- The fixed rim round the rear opening of a battery cabinet. The lid seals against it to IP65.
- Datum: x from the middle, z from the ground; the sealing face looks to the rear.
- Shell: inner faces at x ±223.5 and z 76.5, lower corners R23.5. The connector panel's inner face lies on x + z = 998. The top panel's lip covers everything above z 860.
- Lid: x ±217, z 96 to 856, its sloping edge 8 mm inside the line x + z = 1000. Its foam needs a band 20.5 mm wide.
- Lid screws: 23 M4 on the outline (-208,105), (208,105), (208,768), (129,847), (-208,847), whose sides are divided into 4, 7, 2, 4 and 7 equal steps, without (-208,741).
- Wall brackets: one M5 each at x ±208, z 735.
- Two cell stacks enter through it, filling x ±185, z 118 to 747.
- Gas pushes 66 N on each screw. A 250 N pull on the cabinet's top puts 174 N on each M5, or 377 N on one if it comes at a corner.
- 10,000 a year.

Four strips would be cheaper in sheet, but the lid's foam would then cross four welds, and each is a possible leak. So the frame is one flat piece of 1.5 mm DC01, laser cut, with its window taken out of the middle.

The window is 392 x 718 mm with its upper right corner cut off. Its edge lies 21 mm inside the lid's, which gives the foam its band, and the stacks pass with 11 mm to spare on each side. At the top the frame reaches z 880, so it overlaps the lip by 20 mm for the weld.

The holes take press-in nuts with closed ends, so that no water comes in along the screws: 5.4 mm for M4, 6.4 mm for M5. The bottom screws sit furthest from the welded edge, 28.5 mm. Gas bends the rim there with 66 N x 28.5 mm on about 100 mm of sheet (37.5 mm³), or 50 MPa. The brackets' M5 pull harder on a short piece of rim and may bend it, most of all if the pull comes at a corner, so that has to be tested.

The model, in CadQuery:

```python
"""Rear frame. X is the brief's x and Y its z; the sealing face lies on Z = 0 and looks to -Z."""

import math
import cadquery as cq

ROOT2 = math.sqrt(2)
SIDES = (-1, 1)
CLINCH_HOLE = {3: 4.2, 4: 5.4, 5: 6.4, 6: 8.7}
WIDTH = 450
HEIGHT = 895
SHEET = 1.5
X_SIDE = WIDTH / 2
Z_FLOOR = 75
R_EDGE = 25
Z_FRAME_TOP = 880
WEDGE = 120
Z_WEDGE = HEIGHT - WEDGE
DIAGONAL = X_SIDE + Z_WEDGE  # x + z on the slope
LID_X, LID_Z, LID_INSET, LID_R = 217, (96, 856), 8, 6
LID_LAND, LID_SCREW_EDGE, LID_SCREW_PITCH = 21, 9, 110
WALL_Z = 735
WALL_H = 30
WALL_SCREWS = (-20, 20)
WALL_X = LID_X - LID_SCREW_EDGE - WALL_SCREWS[1]
WALL_TIES = [(side * (WALL_X + WALL_SCREWS[1]), WALL_Z) for side in SIDES]  # the outer screws pass through the lid and pull on the frame


def lid_corners(inset):
    """The rear lid's outline in x and z, set in all round."""
    x, low, high = LID_X - inset, LID_Z[0] + inset, LID_Z[1] - inset
    diagonal = DIAGONAL - (LID_INSET + inset) * ROOT2
    return [(-x, low), (x, low), (x, diagonal - x), (diagonal - high, high), (-x, high)]


def spaced(corners, pitch):
    """Points round an outline: on each corner, and evenly between."""
    points = []
    for a, b in zip(corners, corners[1:] + corners[:1]):
        count = math.ceil(math.dist(a, b) / pitch)
        points += [(a[0] + (b[0] - a[0]) * k / count, a[1] + (b[1] - a[1]) * k / count) for k in range(count)]
    return points


LID_SCREWS = [place for place in spaced(lid_corners(LID_SCREW_EDGE), LID_SCREW_PITCH) if all(math.dist(place, tie) > WALL_H for tie in WALL_TIES)]

x, diagonal = X_SIDE - SHEET, DIAGONAL - SHEET * ROOT2
opening = cq.Workplane("XY").polyline(lid_corners(LID_LAND)).close().extrude(SHEET).edges("|Z").fillet(LID_R)
rear = (
    cq.Workplane("XY")
    .polyline([(-x, Z_FLOOR + SHEET), (x, Z_FLOOR + SHEET), (x, diagonal - x), (diagonal - Z_FRAME_TOP, Z_FRAME_TOP), (-x, Z_FRAME_TOP)])
    .close()
    .extrude(SHEET)
    .edges("|Z")
    .edges("<Y")
    .fillet(R_EDGE - SHEET)
    .cut(opening)
    .faces(">Z")
    .workplane(origin=(0, 0, 0))
    .pushPoints(LID_SCREWS)
    .hole(CLINCH_HOLE[4])
    .faces(">Z")
    .workplane(origin=(0, 0, 0))
    .pushPoints(WALL_TIES)
    .hole(CLINCH_HOLE[5])
)

result = rear
```
